Please close the inner end of a pool robot's hollow brush roller and give it a bearing there. Distances are along the roller's axis from the robot's middle. A fixed plate reaches to 2 mm. From it stands a fixed stub of glass-filled polypropylene, 12.0 mm across at 3.5 mm and 11.75 at 13.5, which ends at 15. The roller's tube starts at 6 mm; it is 56 mm outside and 51 inside, narrowing away from the middle by 0.6°. Its mouth has a lead-in of 0.9 mm at 45° inside. Two opposite notches in its rim are 4.2 mm wide, 4.0 at the bottom, and 3.15 deep. A soft brush sleeve sits on the tube from 6.5 mm on, about 61 mm across at its root as moulded and 62 once stretched over the tube, and must not creep toward the middle. The bearing takes 50 N when the robot is set down, and runs at 75 rpm in water with sand. The tube must fill and drain quickly. 80,000 a year.

On 12 mm of diameter and 10 mm of overlap, 50 N makes 0.4 MPa, at a sliding speed below 0.05 m/s. Acetal runs well in water at that load. The stub's glass fibres and the sand will wear it, though, so run a pair in sandy water for the robot's life before the series starts. The bore follows the stub's taper with about 0.4 mm of play, enough for sand to pass.

A spigot 10 mm long is pressed into the tube. It is 0.08 mm larger than the tube's bore and has the same 0.6° taper, so it grips evenly. Two lugs enter the notches and make it turn with the roller even if the press fit eases.

The flange is 66 mm across and 2.5 thick. It stands about 2 mm above the sleeve's root all round, and so stops the brush from creeping inward. A narrow ring round the bore comes to 0.3 mm from the fixed plate and takes end thrust on a small radius.

Three 6 mm holes let the tube flood and drain.

The part in FreeCAD (millimetres):

```python
"""Roller plug. Bearing of a core's inner end on the centre support; pressed into the core."""

import math
import FreeCAD as App
import Part
from FreeCAD import Vector

WALL = 2.5
FINE_DRAFT = 0.6
PLAY = 0.25  # added to the stub's nominal diameter; the stub is moulded smaller, so the play is about 0.4
ROOT = WALL / 2
CORE_R = 28
STRETCH = 0.6
VENT_D, VENT_R = 6, 18.5  # let a core flood and drain
PLUG_R, PLUG_FROM, STUB_D, SUPPORT_T = 33, 3.5, 12, 4
PLUG_ROOT = 1  # radius at the foot of a plug's spigot, which the lead-in of the core clears


def sin(a):
    return math.sin(math.radians(a))


def cos(a):
    return math.cos(math.radians(a))


def tan(a):
    return math.tan(math.radians(a))


def outline(corners):
    """A closed line in the XZ plane through corners (x, z, radius)."""
    points = [Vector(x, 0, z) for x, z, _ in corners]
    bends = []
    for k, p in enumerate(points):
        a, b = (p - points[k - 1]).normalize(), (points[(k + 1) % len(points)] - p).normalize()
        r = corners[k][2]
        if r:
            turn = a.getAngle(b)
            t = r * math.tan(turn / 2)
            middle = p + (b - a).normalize() * (r * (1 / math.cos(turn / 2) - 1))
            bends.append((p - a * t, middle, p + b * t))
        else:
            bends.append((p,))
    edges = []
    for last, bend in zip(bends[-1:] + bends, bends):
        edges.append(Part.LineSegment(last[-1], bend[0]).toShape())
        if len(bend) > 1:
            edges.append(Part.Arc(*bend).toShape())
    return Part.Wire(edges)


def prism(x0, x1, y0, y1, z0, z1, draft):
    """A rectangular body from z0 to z1 that narrows toward z1; the outline holds at z0."""
    wires = []
    for z, i in ((z0, 0), (z1, (z1 - z0) * tan(draft))):
        corners = [Vector(x0 + i, y0 + i, z), Vector(x1 - i, y0 + i, z), Vector(x1 - i, y1 - i, z), Vector(x0 + i, y1 - i, z)]
        wires.append(Part.makePolygon(corners + corners[:1]))
    return Part.makeLoft(wires, True, True)


def turned(corners):
    """A profile (radius, z) turned about z."""
    face = Part.Face(outline([(*c, 0)[:3] for c in corners]))
    return face.revolve(Vector(0, 0, 0), Vector(0, 0, 1), 360)


def core_radius(z):
    return CORE_R - (z - PLUG_FROM - WALL) * tan(FINE_DRAFT)


def vents(z0, z1):
    return [Part.makeCylinder(VENT_D / 2, z1 - z0, Vector(VENT_R * cos(a), VENT_R * sin(a), z0)) for a in (90, 210, 330)]


def plug_lugs(reach):
    """The two lugs by which a core turns its plug."""
    lug = prism(-2, 2, CORE_R - WALL - 1, reach, PLUG_FROM + WALL - 1, PLUG_FROM + WALL + 3, 2)
    return [lug, lug.rotated(Vector(0, 0, 0), Vector(0, 0, 1), 180)]


mouth, bore = PLUG_FROM + WALL, (STUB_D + PLAY) / 2
seat = core_radius(mouth) - WALL + 0.04
plug = turned([(bore + 0.05, PLUG_FROM), (bore + 1.2, SUPPORT_T / 2 + 0.3), (bore + 3, SUPPORT_T / 2 + 0.3), (bore + 3.5, PLUG_FROM, ROOT), (PLUG_R, PLUG_FROM), (PLUG_R, mouth), (seat, mouth, PLUG_ROOT), (seat - 9 * tan(FINE_DRAFT), mouth + 9), (seat - 0.6, mouth + 10),
               (seat - 2, mouth + 10), (seat - 2.3, mouth, ROOT), (bore + 2.6, mouth, ROOT), (bore + 2.3, mouth + 9), (bore - 0.07, mouth + 9)])
plug = plug.fuse(plug_lugs(CORE_R - STRETCH - 0.1)).removeSplitter()
plug = plug.cut(vents(PLUG_FROM - 1, mouth + 1))

result = plug
Part.show(result)
```
